A robot's cables rise through the middle of its turning first joint, and this part keeps them apart from the grease around them; 1,500 are needed a year. Heights are from the floor: the iron base has a 90 mm H7 bore from 176 to 205 mm, with a ledge at 176 round an 80 mm opening that must stay clear, and above it the joint's rotating parts leave a 94 mm way. A lip seal for a 90 mm shaft, held in the turret at 404 to 416 mm, turns on the part at up to 130°/s, the turret's top lies at 424 mm, and a plastic cable liner with a 70 mm way will be pressed in from above.

The part has to stand fast in the base, carry a seal and leave room for cables, so a plain tube does all three. It is turned from C45 tube, 254 mm long, and stands on the ledge at 176 mm.

The outside is 90.06 mm up to a bevel at the top. In the H7 bore that leaves 0.025 to 0.06 mm of press over 29 mm, and the same ground surface serves the seal. At 130°/s the lip slides at only 2.27 × 0.045 = 0.1 m/s, so I leave the steel unhardened. About 2 mm of air remains to the rotating parts.

The bore is 80 mm, flush with the opening below, which leaves a 5 mm wall and room for the liner. The top ends at 430 mm, 14 mm above the seal and 6 mm above the turret, so that liquid lying on the turret doesn't run in. Chamfers of 0.5 mm lead the pipe into its bore and the liner into the pipe. They don't do for the seal, which comes down over the pipe's top with the turret: the end should be about 4.5 mm smaller than a 90 mm shaft, and such a chamfer makes it only 1 mm smaller, so that its edge can cut or fold the lip. So the top has a smooth outside bevel at 20° to the axis, down to 85.5 mm over a length of 6.3 mm, which still ends 7.7 mm above the seal and leaves 2.25 mm of wall at the end, beside the bore's chamfer.

The liner's rim passes through the seal too. The liner is 276 mm long and has to go in before the turret, whose boss for a cable clip leaves only about 200 mm above the pipe. I therefore ask the liner's designer for a rim of 85 mm instead of 88 mm: it then lies inside the bevel's end and can't catch the lip.

CAD program (CadQuery, mm):

```python
"""Cable pipe. z = 0 is its foot, 176 mm above the floor."""

import cadquery as cq

LEAD = 0.5                                      # lead-in chamfers
PIPE_D, PIPE_BORE, PIPE_FOOT, PIPE_TOP, PIPE_PRESS = 90, 80, 176, 430, 0.06
SEAL_END, SEAL_LEAD = 85.5, 6.3                 # the smooth bevel that leads the seal on: diameter at the top, length

r, top = (PIPE_D + PIPE_PRESS) / 2, PIPE_TOP - PIPE_FOOT
bore = PIPE_BORE / 2

# The wall as a profile (r, z)
PIPE = [
    (bore + LEAD, 0), (r - LEAD, 0), (r, LEAD),
    (r, top - SEAL_LEAD), (SEAL_END / 2, top),
    (bore + LEAD, top), (bore, top - LEAD), (bore, LEAD),
]

result = cq.Workplane("XZ").polyline(PIPE).close().revolve(360, (0, 0, 0), (0, 1, 0))
```
